- Two of these guide a feeder rail on its counterweight and make the pair resonate a little above 100 Hz, the magnet's frequency.
- Rail and counterweight swing against each other and act together like one mass of about 1.2 kg.
- The spring's ends stay parallel and move up to ±0.25 mm across it, day and night.
- Each end is clamped over 11 mm of length. The clamps' centres are 53 mm apart.
- Two M4 screws go through each clamp, 18 mm apart.
- Width available: 40 mm.
- Weight carried: 18 N, shared by the two.
- 200 a year, and spares of other stiffness for tuning.

Resonance decides the thickness. Between the clamps 42 mm is free. A leaf 30 mm wide and 1.5 mm thick then has a stiffness of 12 × 206,000 × 8.44 / 42³ = 282 N/mm. Two of them with 1.2 kg give 109 Hz, and the give in real clamps brings that down toward 100. A 1 mm leaf would give 59 Hz and a 2 mm leaf 168 Hz, so 1.5 mm is the right sheet.

The stress at the clamp's edge is 3 × 206,000 × 1.5 × 0.25 / 42² = 131 MPa, which spring steel stands without end.

The leaf is a plain rectangle, 64 x 30 mm, laser cut and blackened. Its four 4.5 mm holes lie in the middle of the clamped ends, away from the bending. With no tool to pay for, the fitter can have other thicknesses cut for the last few hertz.

The part in build123d (millimetres):

```python
"""Main leaf spring."""

from build123d import *

CLEARANCE = {3: 3.4, 4: 4.5, 5: 5.5, 6: 6.6, 8: 9}
STRIP_LEAF_W, STRIP_LEAF_FREE, STRIP_LEAF_GRIP, STRIP_LEAF_Y = 30, 42, 11, 9
MAIN_LEAF_T = 1.5
STRIP_LEAF_SPAN = STRIP_LEAF_FREE + STRIP_LEAF_GRIP


def leaf_plate(width, length, thickness, holes, hole_d):
    with BuildPart() as plate:
        with BuildSketch():
            RectangleRounded(width, length, 1)
            with Locations(*holes):
                Circle(hole_d / 2, mode=Mode.SUBTRACT)
        extrude(amount=thickness)
    return plate.part


thickness = MAIN_LEAF_T

holes = [(x * STRIP_LEAF_Y, y * STRIP_LEAF_SPAN / 2) for x in (-1, 1) for y in (-1, 1)]

result = leaf_plate(STRIP_LEAF_W, STRIP_LEAF_FREE + 2 * STRIP_LEAF_GRIP, thickness, holes, CLEARANCE[4])
```
